A robot's cargo lid is a 1.5 mm aluminium sheet on two friction hinges, and each hinge resists closing with 2.5 N m. Stiffen the sheet from each hinge toward its free edge, so it lies flat on a foam gasket that is squeezed by only 1.2 mm.

Measure along the underside of the lid from the hinge's outer M5 screw, which can pass through your part. Toward the free edge, the lid has an M5 stud at 324 mm, and another stiffener begins at 336 mm. In the other direction, the box's frame begins at 14 mm. The part hangs inside the box above the cargo and swings up with the lid. Two to a lid make 40 a year.

Left alone, the sheet would bow. Taking a 90 mm strip behind the hinge, 2.5 N m over 324 mm lifts it by about 9 mm, far more than the gasket's 1.2 mm of squeeze. An angle bent from 1.5 mm 5052-H32, about 23 mm wide and 20 mm deep, cuts that to around 0.1 mm and sees only some 16 MPa.

One leg lies flat against the lid, wide enough for structural tape and the nuts; the other stands down into the box and gives the stiffness. The rib is 346 mm long, with a 5.5 mm hole 11 mm from each end. One hole takes the hinge's own screw, so the friction goes straight into the rib, and the other takes the lid's stud. The ends stop 1 mm short of the next stiffener and 3 mm short of the frame.

The holes are symmetrical, so the same piece, turned round, serves both hinges.

CAD program (build123d, mm):

```python
"""Cross rib, x along it and z up.

The origin is midway between the holes, 162 mm from the hinge's screw; the lid's underside is at z = 1.5.
"""

from build123d import *

SHEET = 1.5
SIDE_T = 1
CLEAR = {3: 3.4, 4: 4.5, 5: 5.5, 6: 6.6, 8: 9}  # clearance holes, ISO 273
BOX_W = 450
RIB_Y = -155
RIB_H = 20
RIB_W = 22
RIB_EDGE = 10
LID_W = BOX_W + 2 * SIDE_T
HINGE_Y = LID_W / 2 + 6
HINGE_REACH = 41
CROSS_L = 346
CROSS_Y = RIB_Y + RIB_EDGE + 1 + CROSS_L / 2
CROSS_HOLE = HINGE_Y - HINGE_REACH - CROSS_Y


def corners_at(sketch, *points):
    return [sketch.vertices().sort_by_distance(Vector(point))[0] for point in points]


def bent_section(path, t):
    """The section of sheet t thick along a right-angled middle line, with an inside radius of t."""
    points = [Vector(point) for point in path]
    ways = [(b - a).normalized() for a, b in zip(points, points[1:])]
    normals = [Vector(-way.Y, way.X) * t / 2 for way in ways]
    shifts = [normals[0], *(a + b for a, b in zip(normals, normals[1:])), normals[-1]]
    with BuildSketch() as section:
        Polygon(*[p - s for p, s in zip(points, shifts)], *[p + s for p, s in zip(points, shifts)][::-1], align=None)
        for k in range(1, len(points) - 1):
            inward = shifts[k] * ways[k - 1].cross(ways[k]).Z
            fillet(corners_at(section, points[k] + inward), t)
            fillet(corners_at(section, points[k] - inward), 2 * t)
    return section.sketch


length = CROSS_L
hole = CROSS_HOLE

leg = RIB_EDGE - RIB_W
section = bent_section([(RIB_EDGE, SHEET / 2), (leg, SHEET / 2), (leg, SHEET - RIB_H)], SHEET)
with BuildPart() as angle:
    extrude(Plane.YZ * section, length / 2, both=True)
    with GridLocations(2 * hole, 0, 2, 1):
        Hole(CLEAR[5] / 2, SHEET)

result = angle.part
```
